The first wheel of a spring-driven toy motor: it takes the mainspring's torque from a click and drives the crank's pinion.

Datum: the wheel's axis, with x through the click's pivot.
- It turns freely on a 4.8 mm seat of the arbor, 0.8 mm long between two shoulders.
- The pinion has 18 teeth, module 0.5, 20 degrees, profile shift +0.4. It lies 17 mm away, and the ratio is 50 to 18.
- The click turns on a rivet at (9.1, 0) with a 1.6 mm tail.
- The click's spring is 0.4 mm wire. One leg is fixed in this wheel at (-6.4, 5.8). The other, at (7.8, -3.2), reaches through it and moves up to 0.7 mm outward with the click.

Fully wound, the torque is 120 N mm, also with the pinion blocked. Speed is about 25 rpm, with light oil. Make 100,000 a year.

At 120 N mm the teeth carry 120/12.5 = 9.6 N. I blank the wheel from 0.6 mm mild steel sheet, teeth and holes in one stroke, so everything is true to the bore. At the tooth's root, 0.88 mm thick, the load at the tooth's tip gives 9.6 x 1.1/(0.6 x 0.88²/6), about 140 MPa.

The 50 teeth have a shift of -0.4, which balances the pinion's +0.4 and keeps the standard 17 mm centre distance. The bore is 4.86 mm: only 0.06 mm of play, so that the small teeth stay in mesh. Between the shoulders the wheel has 0.2 mm of float.

The click's rivet gets a 1.7 mm hole and the spring's fixed leg one of 0.8 mm. The moving leg passes through a 2.6 mm window set slightly outward, which leaves more than its 0.7 mm of travel. Seven further holes of 3.2 mm pierce the web. The wheel is tumbled and zinc-plated.

CAD program (CadQuery, mm):

```python
"""Main wheel."""

import math
import cadquery as cq

PLATE = 0.6  # motor plates and wheels
RUN = 0.1
LEAD_IN = 0.3
ARBOR_PLAY = 0.06  # in the plates and the main wheel, to keep the teeth in mesh
WHEEL_SEAT = 4.8
CLICK_R = 9.1
CLICK_RIVET = (2.4, 1.6, 4, 0.8)  # shoulder, tail, head and its height
CLICK_WIRE, CLICK_BOW, CLICK_BEND, CLICK_HOLE, CLICK_BOW_AT = 0.4, 8.4, 0.8, 0.8, -28
CLICK_WINDOW = 2.6  # both legs pass right through the main wheel, the click's one in a window
CLICK_SLOPE, CLICK_RAMP = 45, 1.8  # the fixed end slopes down and seats on the main wheel, which keeps its leg out of the governor wheel
MODULE, SHIFT, BACKLASH = 0.5, 0.4, 0.08
MAIN_TEETH = 50
WHEEL_HOLES, WHEEL_HOLE_D, WHEEL_HOLE_R = 10, 3.2, 8.5


def polar(radius, angle):
    return radius * math.cos(math.radians(angle)), radius * math.sin(math.radians(angle))


def gear_outline(teeth, shift):
    """Involute teeth of 20 degrees, one of them on the x axis."""
    pressure = math.radians(20)
    base = MODULE * teeth / 2 * math.cos(pressure)
    root = MODULE * (teeth / 2 + shift - 1.25)
    tip = MODULE * (teeth / 2 + 1 + shift)

    def half(r):
        roll = math.acos(min(base / r, 1))
        return math.degrees((math.pi / 2 + 2 * shift * math.tan(pressure) - BACKLASH / MODULE) / teeth + math.tan(pressure) - pressure - math.tan(roll) + roll)

    middle, pitch = (base + tip) / 2, 360 / teeth
    gear = cq.Workplane("XY").moveTo(*polar(root, half(base) - pitch))
    for a in (k * pitch for k in range(teeth)):
        gear = (
            gear.lineTo(*polar(root, a - half(base)))
            .lineTo(*polar(base, a - half(base)))
            .threePointArc(polar(middle, a - half(middle)), polar(tip, a - half(tip)))
            .lineTo(*polar(tip, a + half(tip)))
            .threePointArc(polar(middle, a + half(middle)), polar(base, a + half(base)))
            .lineTo(*polar(root, a + half(base)))
        )
    return gear.close()


# where the ends of the click spring go down, seen along its bow
click_window = (CLICK_BOW + LEAD_IN, CLICK_BEND)
click_hole = (
    -CLICK_BOW - (CLICK_HOLE - CLICK_WIRE) / 2,
    CLICK_BEND + CLICK_RAMP * math.cos(math.radians(CLICK_SLOPE)),
)

result = (
    gear_outline(MAIN_TEETH, -SHIFT)
    .moveTo(0, 0)
    .circle((WHEEL_SEAT + ARBOR_PLAY) / 2)
    .moveTo(CLICK_R, 0)
    .circle((CLICK_RIVET[1] + RUN) / 2)
    .pushPoints([polar(WHEEL_HOLE_R, k * 360 / WHEEL_HOLES) for k in range(WHEEL_HOLES) if k not in (0, 4, 9)])
    .circle(WHEEL_HOLE_D / 2)
    .transformed(rotate=(0, 0, CLICK_BOW_AT))
    .moveTo(*click_window)
    .circle(CLICK_WINDOW / 2)
    .moveTo(*click_hole)
    .circle(CLICK_HOLE / 2)
    .extrude(PLATE)
)
```
